- Carries the crank-side ball bearing of a rotary table's tilt drive, out behind the gear case.
- Datum: a flat seat on the case, 42 across, outward positive. Millimetres.
- Case: bored 22 from −22 inward; from there to the seat the bore may be opened to 24.
- Bearing: sealed 6201, 32 outside, 10 wide, from +32 to +42. Its inner ring, 18.4 across, turns with the shaft.
- Shaft: 16 diameter, turning, passes through up to +32.
- Handwheel hub: 30 diameter, begins at +44.
- Loads at the bearing: 400 N along the shaft, either way, and about 80 N sideways from a 50 N pull on the crank.
- The bearing must be replaceable from the crank's end.
- Coolant and chips fall on it.
- 600 a year.

The bearing stands 32 mm outside the case, so I make a screwed tube that reaches out to it, turned from C45 and blackened.

M24 × 1.5 pulls the 40 mm head against the case's seat, which squares the bush. A 21.98 mm nose enters the 22 mm bore by about 2 mm and centres it. Two flats, 36 mm apart, take a spanner.

The head is bored 32 mm for the bearing, leaving a 4 mm wall. The outer ring sits between a shoulder and a bore circlip, so the 400 N is held both ways, and the bearing comes out toward the crank once handwheel and clip are off. Behind the shoulder a 25.6 mm recess, 2 mm deep, keeps the bush off the turning inner ring. The rest of the bore is 17 mm and clears the shaft by 0.5 mm.

The head runs on to +46, 2 mm over the handwheel's hub with 1 mm of gap round it, so chips have no straight way to the bearing's seal.

CAD program (OpenSCAD, mm):

```openscad
// Input bush. z runs outward along the shaft; the case's seat, zero in the brief, is at z = 60 (BUSH_SEAT).

$fn = 96;

EDGE = 0.5;
INPUT_SHAFT = 16;
INPUT_SHOULDER = 92;
BEARING_D = 32;
BEARING_W = 10;
BEARING_OUTER = 25.6;
CLIP_D = 33.7;
CLIP_GROOVE = 1.3;
BUSH_D = 22;
BUSH_THREAD = 24;
BUSH_HEAD = 40;
BUSH_FLATS = 36;
BUSH_FLAT_L = 16;
BUSH_THREAD_L = 16;
BUSH_START = 36;
BUSH_SEAT = 60;
BUSH_END = 106;

THREAD_EDGE = 0.9;
CRANK_START = INPUT_SHOULDER + BEARING_W;
eps = 0.01;

// The outline (r, z), with every standing edge broken.
BUSH = let (pilot = (BUSH_D - 0.02) / 2, thread = BUSH_THREAD / 2, head = BUSH_HEAD / 2,
            thread_start = BUSH_SEAT - BUSH_THREAD_L) [
    [pilot - EDGE, BUSH_START],
    [pilot, BUSH_START + EDGE],
    [pilot, thread_start],
    [thread - THREAD_EDGE, thread_start],
    [thread, thread_start + THREAD_EDGE],
    [thread, BUSH_SEAT],
    [head - EDGE, BUSH_SEAT],
    [head, BUSH_SEAT + EDGE],
    [head, BUSH_END - EDGE],
    [head - EDGE, BUSH_END]
];

// The bore, from the bearing's mouth down to the shaft clearance.
BUSH_BORE = [
    [BEARING_D / 2 + EDGE, BUSH_END],
    [BEARING_D / 2, BUSH_END - EDGE],
    [BEARING_D / 2, INPUT_SHOULDER],
    [BEARING_OUTER / 2, INPUT_SHOULDER],
    [BEARING_OUTER / 2, INPUT_SHOULDER - 2],
    [(INPUT_SHAFT + 1) / 2, INPUT_SHOULDER - 2],
    [(INPUT_SHAFT + 1) / 2, BUSH_START]
];

// The half section, ready to revolve.
module section() {
    difference() {
        polygon(concat(BUSH, BUSH_BORE));

        // Thread relief
        translate([(BUSH_THREAD - 2.5) / 2, BUSH_SEAT - 3])
            square([15, 3]);

        // Clip groove
        translate([0, CRANK_START])
            square([CLIP_D / 2, CLIP_GROOVE]);
    }
}

module bush() {
    difference() {
        rotate_extrude()
            section();

        // Flats on the head
        for (side = [-1, 1])
            translate([0, side * (BUSH_FLATS / 2 + 5), BUSH_SEAT + (BUSH_FLAT_L - eps) / 2])
                cube([BUSH_HEAD, 10, BUSH_FLAT_L + eps], center = true);
    }
}

bush();
```
